Hold a plastic heel cup upright on the footplate of a walking exoskeleton. Datum: the footplate's underside, at the line of the cup's rear face; y forward, z up.

- Footplate: aluminium, 6 mm thick, ending at y = 2. A recess in its underside, 2 mm deep and 38 mm wide, runs forward to y = 30, with M3 threads at x = ±10, y = 17. A flat rubber sole, 3 mm thick, is glued on below; 9 mm holes through it at x = ±10, y = 17 leave room for screw heads.
- Heel cup: stands on the footplate. Its back is 48 mm wide, flat between 6 mm corners, and reaches z = 50. Four 3.4 mm holes are at x = ±12, z = 28 and 40; their screws go in from inside the cup.
- Load: the heel pushes back with 50 N at z = 36 as the leg swings (2 kg of foot and shoe at 25 m/s²).
- Floor dirt and wet cleaning; 200 a year.

An angle under the plate and up behind the cup puts metal where the heel pushes and nothing where the foot stands. The recess allows 2 mm, so I take 2 mm DC01 sheet, 36 mm wide, with one 90° bend of 2 mm inside radius.

At the bend 50 N × 35 mm = 1,750 N·mm acts on 24 mm³. That is 73 MPa, about half the yield of this soft steel. The same moment reaches the screw holes in the lower leg, which leave 29.2 mm of width and 19.5 mm³: 90 MPa, about two thirds of the yield, so it holds there too.

The lower leg reaches 28 mm forward and has two clearance holes for M3 screws into the footplate. The upright leg ends at z = 48, just below the top of the cup's flat back. Its four holes are tapped M3, since the cup's screws come from inside and loose nuts behind the heel would catch. Two millimetres give four turns of thread, enough for this load.

The holes are drilled and tapped in a jig after bending, so that both rows keep their distance from the bend. Tumbling and black powder coat protect it; the four threads are plugged while it is coated.

CAD program (CadQuery, mm):

```python
"""Heel stay. Origin on the underside of the lower leg, at its front edge: X runs back, Z up, and the cup's rear face is at X = 28.

CUP_BACK and STAY_SCREWS count y forward from the ankle; HEEL_SCREWS count z from the footplate's top.
"""

import cadquery as cq

FOOT_T = 6
HEEL_Y = -28
HEEL_R = 37
CUP_BACK = HEEL_Y - HEEL_R - 1
STAY_T, STAY_W, STAY_FOOT, STAY_LEG = 2, 36, 26, 44
STAY_SCREWS, HEEL_SCREWS = [(x, CUP_BACK + 17) for x in (-10, 10)], [(x, z) for x in (-12, 12) for z in (22, 34)]
METRIC = {3: (0.5, 3.4, 5.5, 2.5), 4: (0.7, 4.5, 7, 3), 5: (0.8, 5.5, 8.5, 4), 6: (1, 6.6, 10, 5), 8: (1.25, 9, 13, 6), 10: (1.5, 11, 16, 8)}

CUP_X = STAY_FOOT + STAY_T  # the cup's rear face
BACK_X = CUP_X + STAY_T
BEND_TOP = 2 * STAY_T  # the inside radius of the bend is STAY_T
TOP = BEND_TOP + STAY_LEG

# X runs back under the heel and up behind the cup.
stay = (
    cq.Workplane("XZ")
    .moveTo(0, 0)
    .lineTo(STAY_FOOT, 0)
    .tangentArcPoint((BACK_X, BEND_TOP), relative=False)
    .lineTo(BACK_X, TOP)
    .lineTo(CUP_X, TOP)
    .lineTo(CUP_X, BEND_TOP)
    .tangentArcPoint((STAY_FOOT, STAY_T), relative=False)
    .lineTo(0, STAY_T)
    .close()
    .extrude(STAY_W / 2, both=True)
    .edges("(|Z and <X) or (|X and >Z)")
    .fillet(4)
)

foot_holes = (
    cq.Workplane("XY")
    .pushPoints([(CUP_BACK + CUP_X - y, x) for x, y in STAY_SCREWS])
    .circle(METRIC[3][1] / 2)
    .extrude(STAY_T)
)

# Four screws into the cup's back
heel_holes = (
    cq.Workplane("YZ", origin=(STAY_FOOT, 0, 0))
    .pushPoints([(x, z + FOOT_T) for x, z in HEEL_SCREWS])
    .circle(3 / 2)
    .extrude(10)
)

result = stay.cut(foot_holes).cut(heel_holes)
```
